Design the side wall of a chain case on a tracked robot. It joins a flat 3 mm aluminium cover to a gasket on the arm behind, and keeps the grease in and the mud out.

Along the chain wheels' axes, the arm's face is at 0, the gasket is squeezed to 2, and the cover's inner side is at 28. The gasket is 7 mm wide, and its outer edge runs 58 mm from the line between two points 201.4 apart. The chain, a 10B-1 with its middle at 14.5, sweeps 50.3 mm from its own wheels' centres; the far wheel is set on a circle round its point, and may stand up to 3 mm beyond, above or below it.

A standard M6 grease nipple with 5.5 mm of thread goes into the upper side, 98 mm from the drive axis. The wall shares the cover's knocks against gateposts. 400 a year, outdoors, hosed.

The wall is a closed band 26 mm wide, which fills the depth between gasket and cover. I cut it as a strip of 3 mm 5052 aluminium, some 758 mm long, roll both ends round and weld it shut. This alloy bends cold without cracking and welds to the cover.

Its outside follows the gasket's outer edge at 58 mm, so the 3 mm edge presses fully on the 7 mm gasket. The inside is then at 55 mm. That clears the taut chain by 4.7 mm at the drive axis and by 1.7 mm at the far end when the wheel stands furthest out. With the wheel 3 mm up or down, the gap along one straight shrinks from 4.7 to 1.7 mm toward it.

The nipple screws into a boss of the same alloy, 16 mm across and 3 mm thick, which is welded on outside and tapped through together with the wall. The 5.5 mm thread ends 0.5 mm short of the inside. The bare wall would give it only three turns of M6, and its tip would reach 2.5 mm inside, to 52.5 mm. There it would stand between the chain's plates, which are 9.7 mm apart, and over the rollers, which sweep 48.3 mm. With the far wheel 3 mm up, the taut chain's rollers would pass 2.7 mm from it (52.5 - 48.3 - 3 x 98 / 201.4). The usual slack of 2% of the span lets the upper run jump 4 mm, so the rollers would strike the tip. With the far wheel up, a jump of over 3 mm still brings the plates against the wall itself, so look for rub marks inside whenever the chain is tightened.

CAD program (CadQuery, mm):

```python
"""Guard rim. Welded round the cover (the guard), it closes the chain's case, which holds grease, and carries the cover's ends on the arm's face (the cheek).

Z = 0 is the middle of the band's width, 15 from the arm's face. X = 0 is the drive axis, and the upper side is -Y.
"""

import cadquery as cq

GASKET_GAP = 2
CHAIN_PITCH = 15.875
CHAIN_TEETH = 17
CHAIN_LINKS = 42
ARM_L = (CHAIN_LINKS - CHAIN_TEETH) / 2 * CHAIN_PITCH
CHEEK_U = 54
CHEEK_T = 15
ARM_R = 58
CHEEK_OUT = CHEEK_U + CHEEK_T
THROW = 3
CUP_L = ARM_L + THROW  # the far wheel's point; with a new chain the wheel stands THROW short of it
GUARD_U = 97
GUARD_T = 3
NIPPLE_AT = 98
NIPPLE_BOSS_D, NIPPLE_BOSS_T = 16, 3  # welded on outside, it keeps the nipple's 5.5 of thread out of the chain's way


def arm_outline(radius):
    """X runs from the drive axis to the far wheel."""
    return cq.Workplane("XY").center(CUP_L / 2, 0).slot2D(CUP_L + 2 * radius, 2 * radius)


GUARD_RIM_W = GUARD_U - CHEEK_OUT - GASKET_GAP
NIPPLE = cq.Plane((NIPPLE_AT, -ARM_R - NIPPLE_BOSS_T, 0), (-1, 0, 0), (0, -1, 0))  # on the boss's face; its head leans forward

rim = (
    arm_outline(ARM_R).extrude(GUARD_RIM_W / 2, both=True)
    .cut(arm_outline(ARM_R - GUARD_T).extrude(GUARD_RIM_W / 2, both=True))
    .union(cq.Workplane(NIPPLE).circle(NIPPLE_BOSS_D / 2).extrude(-NIPPLE_BOSS_T))
    .cut(cq.Workplane(NIPPLE).circle(6 / 2).extrude(-(NIPPLE_BOSS_T + 2 * GUARD_T)))  # tapped M6 through boss and wall
)

result = rim
```
